We need a piece that holds the left gear motor of a small robot car to its circuit board and carries one side of the battery holder. Datum: board top z = 0, axle x = 0, car's middle y = 0.
- The motor lies along y on the board, 12 wide and 10 high. Its open gearbox runs from y = -29 to -20, with a 0.8 mm rear plate ending at -20. For 2 mm ahead of that plate, 1.4 mm is free below the gearbox's top over x = ±4. The round-sided can runs on to -6.5.
- Board holes: 2.2 mm at x = ±10.3, y = -17.2.
- A battery pad, x -6 to 20 and y -23.2 to -11.2, sits at z = 12 and stays stuck during service.
- Keep x above -14.5 and y between -27 and -9. Behind x = 14.5, stay above z = 8.

The motor stalls at 0.09 N·m, the wheel is pushed onto its shaft after fitting, and the holder pulls up with 5 N, as far back as its rear cell at x = 15.9. Indoor use, 20,000 a year.

The motor must be held down and endwise, under a flat seat for the battery pad. One ABS moulding does all of it, with 1° of draft outside and half that in the motor's channel.

A saddle sits on the can. The feet stop 0.15 mm short of the board, so the screws pull the saddle tight. The saddle's end stands behind the gearbox's rear plate, and a rib 6 wide and 1.1 thick drops 0.9 mm in front of it, with 0.15 mm of play each side. That takes the push when the wheel goes on.

M2 screws come up from below into nuts in 4.2 mm hexagon pockets, because the pad covers the rear nut. A plain pocket wouldn't hold that nut down: it is 0.2 mm wider than the nut, and with the screw out and the car turned over, the nut would slip 7.8 mm to the pad, beyond the screw's reach. So each pocket has three crush ribs 0.25 mm high, on every other side and over the lowest 1.6 mm, and the nuts are pressed in before the pad is stuck on. A nut 4 mm across crushes each rib by 0.15 mm, and the smallest, 3.82 mm across, by 0.06 mm. At stall the motor, 12 wide, lifts one side of the clamp with 90 / 12 = 7.5 N, and the nearer screw takes 7.5 × 16.3 / 20.6 = 5.9 N. The holder's 5 N, at the rear cell, adds 5 × 26.2 / 20.6 = 6.4 N on the rear screw, which makes 12.3 N at most.

Behind x = 13.8 only a 1.8 mm deck runs on, to x = 20.5. Its underside at 10.2 leaves the space below free. Pockets beside the nuts keep the walls thin.

The model, in build123d:

```python
"""Motor clamp. Lies over the left motor, whose gearbox is at -y. The saddle on the can and the rib hold the gearbox's rear plate between them.

Its top carries one side of the battery holder, and a mirrored clamp over the right motor carries the other. The holder and both clamps come off as one when their four screws are undone from below.

x = 0 is the axle and z = 0 the board's top, but y = 0 is the line of the screws, at the car's y = -17.2."""

import math
from build123d import *

M2_CLEAR = 2.2
DRAFT = 1
MOTOR_Y = 29
MOTOR_W, MOTOR_H = 12, 10
GEARBOX_L = 9
GEARBOX_PLATE = 0.8
CLAMP_Y, CLAMP_L = 17.2, 13.6
CLAMP_WALL, CLAMP_H, CLAMP_R = 1.8, 12, 1.5
DECK_REAR = 20.5  # the top runs on as a deck under the rear cell
CLAMP_PLAY = 0.15
CLAMP_GAP = 0.15  # under the feet, so that the screws draw the saddle onto the can
CLAMP_HALF, EAR_H = 13.6, 5.5
CLAMP_SCREW_X, NUT_FLOOR, NUT_POCKET = 10.3, 2.6, 4.2
NUT_CRUSH, NUT_CRUSH_R, NUT_CRUSH_L = 0.25, 0.4, 1.6  # three ribs in each pocket keep the pressed-in nut down when its screw is out
CLAMP_RIB = (6, 1.1, 0.9)  # drops between the gearbox's plates
EAR_POCKET, EAR_POCKET_X, EAR_POCKET_Y = (4.2, 1.8), 10, 4.6
DOWN = (Align.CENTER, Align.CENTER, Align.MAX)


def rounded_outline(corners):
    """A face through corners (x, y, radius)."""
    with BuildSketch(mode=Mode.PRIVATE) as outline:
        with BuildLine():
            Polyline(*[corner[:2] for corner in corners], close=True)
        make_face()
        for x, y, radius in corners:
            if radius:
                fillet(outline.vertices().sort_by_distance((x, y, 0))[0], radius)
    return outline.sketch


def clamp_body():
    """The motor clamp's drafted outside, before anything is cored out."""
    with BuildPart(mode=Mode.PRIVATE) as body:
        back, slope = MOTOR_W / 2 + CLAMP_WALL, math.tan(math.radians(DRAFT))
        side = [(CLAMP_H * slope - back, CLAMP_H, CLAMP_R), (EAR_H * slope - back, EAR_H, 0.4), (-CLAMP_HALF - 1, EAR_H, 0), (-CLAMP_HALF - 1, 0, 0),
                (DECK_REAR + 1, 0, 0), (DECK_REAR + 1, CLAMP_H, 0)]
        with BuildSketch(), Locations(((DECK_REAR - CLAMP_HALF) / 2, 0)):
            RectangleRounded(DECK_REAR + CLAMP_HALF, CLAMP_L, 1.2)
        extrude(amount=CLAMP_H + 1, taper=DRAFT)
        extrude(Plane.XZ * rounded_outline(side), CLAMP_L, both=True, mode=Mode.INTERSECT)
    return body.part


half, plate = MOTOR_W / 2 + CLAMP_PLAY, CLAMP_Y - MOTOR_Y + GEARBOX_L
foot = half + MOTOR_H * math.tan(math.radians(DRAFT / 2))
deck = CLAMP_H - CLAMP_WALL
with BuildPart() as clamp:
    add(clamp_body())
    below_deck = [(CLAMP_HALF, 0, 0), (DECK_REAR + 1, 0, 0), (DECK_REAR + 1, deck, 0), (CLAMP_HALF + deck * math.tan(math.radians(DRAFT)), deck, 0.9)]
    extrude(Plane.XZ * rounded_outline(below_deck), CLAMP_L, both=True, mode=Mode.SUBTRACT)
    with BuildSketch(Plane.XZ.offset(-plate - CLAMP_PLAY)):
        Polygon((-foot, 0), (foot, 0), (half, MOTOR_H), (-half, MOTOR_H), align=None)
    extrude(amount=CLAMP_L, mode=Mode.SUBTRACT)
    with BuildSketch(Plane.XZ.offset(-plate - CLAMP_PLAY)):
        Polygon((-foot, 0), (foot, 0), (half + 0.02, MOTOR_H - 2.9), (half - 2.4, MOTOR_H), (2.4 - half, MOTOR_H), (-half - 0.02, MOTOR_H - 2.9), align=None)
    extrude(amount=-CLAMP_L, mode=Mode.SUBTRACT)
    with Locations((0, plate - GEARBOX_PLATE - CLAMP_PLAY - CLAMP_RIB[1] / 2, MOTOR_H)):
        Box(*CLAMP_RIB, align=DOWN)
    with BuildSketch(Plane.XY.offset(NUT_FLOOR)), GridLocations(2 * CLAMP_SCREW_X, 0, 2, 1):
        RegularPolygon(NUT_POCKET / 2, 6, major_radius=False, rotation=30)
    extrude(amount=CLAMP_H, taper=-DRAFT, mode=Mode.SUBTRACT)
    with Locations((0, 0, NUT_FLOOR + NUT_CRUSH_L)), GridLocations(2 * CLAMP_SCREW_X, 0, 2, 1), PolarLocations(NUT_POCKET / 2 - NUT_CRUSH + NUT_CRUSH_R, 3):
        Cylinder(NUT_CRUSH_R, NUT_CRUSH_L, align=DOWN)
    with GridLocations(2 * CLAMP_SCREW_X, 0, 2, 1):
        Hole(M2_CLEAR / 2)
    for x, top in ((-EAR_POCKET_X, EAR_H), (EAR_POCKET_X, CLAMP_H)):
        with BuildSketch(), Locations((x, -EAR_POCKET_Y), (x, EAR_POCKET_Y)):
            RectangleRounded(*EAR_POCKET, 0.5)
        extrude(amount=top - CLAMP_WALL, taper=DRAFT, mode=Mode.SUBTRACT)
    split(bisect_by=Plane.XY.offset(CLAMP_GAP))

result = clamp.part
```
